- Job: carry the lifting force of a robot's vertical axis from a pinion to the bracket that holds the tool shaft.
- Datum: the foot, where the part stands in the bracket.
- Bracket: a seat 17 mm wide and 5 mm deep that must set the part's angle, with room for an M8 screw from below.
- Pinion: 20 teeth, module 1.5, 20° pressure angle, 14 mm wide, axis 23.5 mm from this part's axis. It meets the part from 125 to 529 mm above the foot.
- Guides: two bronze saddles of 10 mm radius press on the back, 21 mm above and below the pinion, each 26 mm long.
- The part passes through 22 mm holes.
- Force 600 N peak; speed 2.8 m/s; two shifts a day, greased.
- Yearly: 400.

The saddles want a round back and the holes allow 22 mm, so the part is round, nominally 20 mm. A 20 mm bar would leave only 0.06 mm to grind off, less than it warps in hardening, so I start from 22 mm round C45 bar and turn it to 20.4 mm. The teeth are milled into one side, then the bar is induction hardened, straightened, ground to 19.94 mm and hard chromed for the bronze to run on.

The pitch line lies 8.5 mm from the axis, where the round bar still gives teeth 10.4 mm wide. At 600 N the bending stress is about 600 / (10.4 × 1.5 × 0.48) = 80 MPa.

There are 96 gaps, from 105 to 553 mm above the foot, about 20 mm past the pinion's range at each end. The bar is 586 mm long. The upper saddle reaches 563 mm, so it never runs off the end.

Two flats at the foot, 16.85 mm across, fit the 17 mm seat. The 0.15 mm of play lets the teeth lie square on the pinion before the M8 screw in the foot is tightened.

The model, in FreeCAD:

```python
"""Rack."""

import math
import FreeCAD as App
import Part
from FreeCAD import Vector

RACK_D = 20
RACK_LOW = 393
RACK_TOP = 979
RACK_SEAT_W, RACK_FLATS_L, RACK_PLAY = 17, 5.5, 0.15  # its foot is clocked in the bracket, with play taken off its flats
RACK_FLATS = RACK_SEAT_W - RACK_PLAY
MODULE = 1.5
PINION_Z = 545
RACK_GAPS = (-10, 85)
THREAD = {3: 0.5, 4: 0.7, 5: 0.8, 6: 1, 8: 1.25, 10: 1.5, 14: 2}  # pitches
DEPTH = {4: 8, 5: 11, 6: 12, 8: 16}  # of blind threads


def section(points):
    """A half section (radius, z) to revolve about z."""
    corners = [Vector(r, 0, z) for r, z in points]
    return Part.Face(Part.makePolygon(corners + corners[:1]))


def turned(points):
    return section(points).revolve(Vector(0, 0, 0), Vector(0, 0, 1), 360)


def bore(at, d, z0, z1):
    return Part.makeCylinder(d / 2, abs(z1 - z0), Vector(*at, min(z0, z1)))


def tapped(at, m, z, way, depth=0):
    """A blind thread that runs from z the given way, drilled three pitches deeper."""
    end = z + way * (depth or DEPTH[m])
    thread = bore(at, m, z, end)
    return thread.fuse(bore(at, m - THREAD[m], z, end + way * 3 * THREAD[m]))


RACK_L, RACK_R = RACK_TOP - RACK_LOW, RACK_D / 2 - 0.03  # as ground, before 0.01 of hard chrome
RACK_PROFILE = [(RACK_R - 0.5, 0), (RACK_R, 0.5), (RACK_R, RACK_L - 0.8), (RACK_R - 0.8, RACK_L)]
RACK_GAP_Z = [PINION_Z - RACK_LOW + k * math.pi * MODULE for k in range(RACK_GAPS[0], RACK_GAPS[1] + 1)]


def make_rack():
    line, slope = MODULE - RACK_D / 2, math.tan(math.radians(20))
    half = lambda x: math.pi * MODULE / 4 + (line - x) * slope
    tip, root = line - MODULE - 0.2, line + 1.25 * MODULE
    rack = turned([(0, 0), *RACK_PROFILE, (0, RACK_L)])

    gap = section([(tip, -half(tip)), (root, -half(root)), (root, half(root)), (tip, half(tip))])
    gap = gap.translated(Vector(0, -RACK_D, 0)).extrude(Vector(0, 2 * RACK_D, 0))
    rack = rack.cut([gap.translated(Vector(0, 0, z)) for z in RACK_GAP_Z])

    for y in (RACK_FLATS / 2, -RACK_FLATS / 2 - RACK_D):
        rack = rack.cut(Part.makeBox(RACK_D, RACK_D, RACK_FLATS_L, Vector(-RACK_D / 2, y, 0)))
    return rack.cut(tapped((0, 0), 8, 0, 1))


result = make_rack()
Part.show(result)
```
